In a hydraulic knee, oil is throttled by a small rotary spool. You design the fixed part round it. Depths count from the top face of the aluminium valve block.

The block has a 10 mm blind bore, 20.5 deep, widened to 10.5 mm between depths 10.5 and 17. Oil at up to 240 bar enters through the side between 11.5 and 17 and leaves through a hole in the floor at low pressure; it must not bypass the spool.

The spool is hardened stainless steel, 5.99 mm across, with a 2.2 mm cross hole at 15.4 and an O-ring at 9.2. Above it turns a 6 mm drive collar, down to 6.2. An M2 screw stands out of the collar at depth 2.2, to a radius of 4 mm. It stands in line with the cross hole, and must meet a stop at each end of a 115° swing: the valve is open at one, and shut at the other, clockwise from there as seen from above.

The motor gives 0.05 N m, 0.14 at most. Oil runs from -10 to 80 °C. Two per knee, 2,000 a year.

With only 0.01 mm between spool and bore, both need the same thermal expansion and hard ground faces. So this is stainless 420, turned, hardened, and ground to 6 mm inside and 9.97 mm outside.

A waist of 8.4 mm leads the oil round to two opposite 2.2 mm windows. One window alone would push the spool aside with 24 N/mm² × 3.8 mm² = 91 N; at a friction of 0.1 that costs 0.027 N m, over half of what the motor gives. Two cancel out. The wall under the waist is 1.2 mm and sees 24 × 4.2 / 1.2 = 84 MPa.

An O-ring groove on each side of the waist closes the way round the outside. The top is opened to 6.6 mm for the collar. A sector 3.5 mm deep is milled there, and its two flat ends stop the screw 115° apart. At 0.14 N m they take some 40 N. Retaining compound between sleeve and block, above the upper O-ring only, keeps the sleeve from turning with the screw: 28 N at a radius of 5 mm, on some 190 mm², is 0.15 N/mm², which it holds many times over.

The model, in FreeCAD:

```python
"""Valve sleeve. Its waist leads the oil to two opposite windows, so that no pressure pushes the spool aside."""

import math
import FreeCAD as App
import Part
from FreeCAD import Vector

DOWN = Vector(0, 0, -1)
BACK = Vector(0, 1, 0)
SIDES = (-1, 1)


def sin(angle):
    return math.sin(math.radians(angle))


def cos(angle):
    return math.cos(math.radians(angle))


SQUEEZE = 0.2
VALVE_D, VALVE_PLAY, VALVE_L, VALVE_WAIST, VALVE_NECK = 10, 0.03, 20.5, 8.4, (-17, -10.5)  # a valve's heights count from the block's top
VALVE_SEALS = [z + s * 1.9 for s, z in zip(SIDES, VALVE_NECK)]  # an O-ring on each side of a sleeve's waist
WINDOW_D = 2.2
WINDOW_Z = -15.4
SPOOL_D = 6
SECTOR_DEEP = 3.6
COLLAR_L = 6.2
COLLAR_TAP_D = 2
VALVE_TURN = 115
CHAMFER = 0.3


def outline(*corners):
    """A closed face through 3D corners."""
    return Part.Face(Part.makePolygon([*corners, corners[0]]))


def turned(*corners):
    """A solid turned about the z axis, from corners (radius, height)."""
    return outline(*(Vector(r, 0, z) for r, z in corners)).revolve(Vector(0, 0, 0), Vector(0, 0, 1), 360)


def band(inner, outer, foot, top):
    """A plain ring, from two diameters and two heights."""
    return turned((inner / 2, foot), (outer / 2, foot), (outer / 2, top), (inner / 2, top))


def groove(d, z, cord, squeeze=SQUEEZE):
    """The room of an O-ring's groove in an outer face of diameter d."""
    deep, half = 2 * cord * (1 - squeeze), 0.7 * cord
    return band(d - deep, d + 1, z - half, z + half)


def valve_sector():
    """The room in which the drive collar's set screw swings; its two ends are the stops against which the controller finds open and shut."""
    half = COLLAR_TAP_D / 2
    ends = [Vector(8 * cos(a) - s * half * sin(a), 8 * sin(a) + s * half * cos(a), 0) for s, a in zip(SIDES, (90 - VALVE_TURN, 90))]
    apex, far = (Vector(r * sin(VALVE_TURN / 2), r * cos(VALVE_TURN / 2), 0) for r in (-half / sin(VALVE_TURN / 2), 10))
    return outline(apex, ends[0], far, ends[1]).extrude(DOWN * SECTOR_DEEP)


bore_r, outer_r = SPOOL_D / 2, (VALVE_D - VALVE_PLAY) / 2
part = turned(
    (bore_r, -VALVE_L + CHAMFER),
    (bore_r + CHAMFER, -VALVE_L),
    (outer_r - CHAMFER, -VALVE_L),
    (outer_r, -VALVE_L + CHAMFER),
    (outer_r, -0.1 - CHAMFER),
    (outer_r - CHAMFER, -0.1),
    (bore_r + 0.3, -0.1),
    (bore_r + 0.3, -COLLAR_L - 0.2),
    (bore_r, -COLLAR_L - 1.2),
)
part = part.cut(band(VALVE_WAIST, VALVE_D + 1, *VALVE_NECK))
for z in VALVE_SEALS:
    part = part.cut(groove(VALVE_D, z, 1))
part = part.cut(valve_sector())
part = part.cut(Part.makeCylinder(WINDOW_D / 2, VALVE_D, Vector(0, -VALVE_D / 2, WINDOW_Z), BACK))

result = part
Part.show(result)
```
